A toy forklift's cargo is a 40 mm cubic crate that a child presses together and can fill. This part is one of its two side walls. Take x from the wall's middle and y from the surface the crate stands on.

- End walls: 2.5 mm thick, inner faces at x = ±17.5. Each has an edge notch, open toward the outside, for a tab 8 mm high centred at y = 20.
- Lid: 2.5 mm thick, underside at y = 37.5, with an open edge notch for an 8 mm tab at x = 0.
- Floor: 2.5 mm thick, centred at y = 3.5, with an 8 mm tab at x = 0 that ends at the wall's outer face.
- Contents: up to 50 g, or 0.5 N, on the floor.
- The lid should come off and go on again many times.
- 40,000 a year.

The wall stands between the end walls and under the lid, so its body is 35 mm wide and 37.5 mm high. Printed 2.5 mm card, die cut, matches the notches and weighs little on the forks.

Three 8 mm tabs, one up and one to each end, sit in the neighbours' open notches and are pinched there. They stand 1.2 mm out and have rounded corners, so the lid finds its place and can be pulled off again by hand.

The floor is the one joint that carries load. It gets a closed slot, 7.9 x 2.4 mm, with 2.3 mm of card below it. Even if one wall took the whole 0.5 N, that strip would be far from tearing. The wall's lower edge stands on the surface and keeps the floor clear of it.

CAD program (CadQuery, mm):

```python
"""Crate side. Here y = 0 is the crate's middle, 20 mm above the surface it stands on."""

import cadquery as cq

T = 2.5  # printed paperboard
GRIP = 0.1  # a slot is so much smaller than its tab
LOW = 1.2  # a low tab stands so far out of its slot
TAB_R = 1.2  # lead-in on a tab's corners
CRATE_SIZE = 40
CRATE_TABS = [(0, 8)]
CRATE_FLOOR = -16.5  # below the middle

CRATE_WALL = (CRATE_SIZE - T) / 2

side = cq.Workplane("XY").box(CRATE_SIZE - 2 * T, CRATE_SIZE - T, T).translate((0, -T / 2, 0))

for along, length in CRATE_TABS:
    tab = (
        cq.Workplane("XY")
        .box(length, T + LOW, T, centered=(True, False, True))
        .faces(">Y")
        .edges("|Z")
        .fillet(TAB_R)
        .translate((along, CRATE_WALL - T / 2, 0))
    )
    for angle in (0, 90, -90):
        side = side.union(tab.rotate((0, 0, 0), (0, 0, 1), angle))

    slot = cq.Workplane("XY").box(length - GRIP, T - GRIP, 2 * T).translate((along, CRATE_FLOOR, 0))
    side = side.cut(slot)

result = side
```
